We need a lid over the servo drives in the middle of a low lifting robot. It keeps dirt and fingers off them and must lift away for service.

Heights are from the top of the tray that carries the drives; x is from the robot's centre and y from mid-length.

The drives are 26 high and lie within x ±118, between y -305 and 325. A sensor between them, at x -6 and y 173, is 27 high. Six posts, 30 high with M4 threads, stand at x ±111 and y -325, 80 and 325. Cables leave along y at both ends.

The parked lift deck sets the room: its ribs pass at x ±127, and screw ends come down to height 35. At mid-length, within y ±40, wheel motors reach in from both sides to x ±78 and swing up to the tray's top, their lead boxes, which lie between x ±78 and ±102, 13 higher.

No load rests on it. Temperatures run from -25 to +40 °C. 300 a year.

Between a sensor 27 mm high and screw ends at 35 there is room for a thin sheet and its screw heads, and nothing more. The hood lies on the posts at 30, is 2 mm thick, and button-head screws bring it to about 34.

It is a plain channel, laser-cut and bent along two edges. Aluminium 5052-H32 takes the tight bend, with an inside radius of one thickness, and is light to lift off. Anodising protects it without a layer of paint. The side walls stand at x ±124, 3 mm inside the deck ribs, and end 1 mm above the tray, so the hood rests on its posts and not on its edges.

It is 670 mm long, just past the outer posts, and both ends stay open for the cables. At mid-length each side wall is cut away over 104 mm, up to height 10, so the swinging wheel motors pass about 10 mm below it instead of 1. The 5 mm holes allow for posts that stand slightly off.

The model, in FreeCAD:

```python
"""Hood. z is the height above the ground; the tray's top lies at z = 122."""

import FreeCAD as App
import Part
from FreeCAD import Vector

PANEL_T = 2
BLOCK_TOP = 120
TRAY_X = 124
HOOD_Y = 335
HOOD_H = 30
TRAY_TOP = BLOCK_TOP + PANEL_T
HOOD_POSTS = [(s * 111, y) for s in (1, -1) for y in (-325, 80, 325)]


def bent_block(x, z, r):
    """A block as long as the hood, from -x to x and up to z, with its long top edges rounded."""
    bottom = TRAY_TOP + 1
    block = Part.makeBox(2 * x, 2 * HOOD_Y, z - bottom, Vector(-x, -HOOD_Y, bottom))
    edges = [e for e in block.Edges if abs(e.CenterOfMass.y) < 0.01 and e.CenterOfMass.z > z - 0.01]
    return block.makeFillet(r, edges)


def holes(points, z, d, depth):
    """Holes that go down from z."""
    return [Part.makeCylinder(d / 2, depth, Vector(x, y, z - depth)) for x, y in points]


def window(y0, z0, y1, z1, r):
    """A cutter through both side walls, with rounded corners."""
    block = Part.makeBox(2 * TRAY_X, y1 - y0, z1 - z0, Vector(-TRAY_X, y0, z0))
    return block.makeFillet(r, [e for e in block.Edges if abs(e.CenterOfMass.x) < 0.01])


top = TRAY_TOP + HOOD_H + PANEL_T
# the sheet is bent at an inner radius of one thickness
part = bent_block(TRAY_X, top, 2 * PANEL_T).cut(bent_block(TRAY_X - PANEL_T, top - PANEL_T, PANEL_T))
part = part.cut(window(-52, 100, 52, TRAY_TOP + 10, 5))  # room for the wheel motors
part = part.cut(holes(HOOD_POSTS, top, 5, PANEL_T))

result = part
Part.show(result)
```
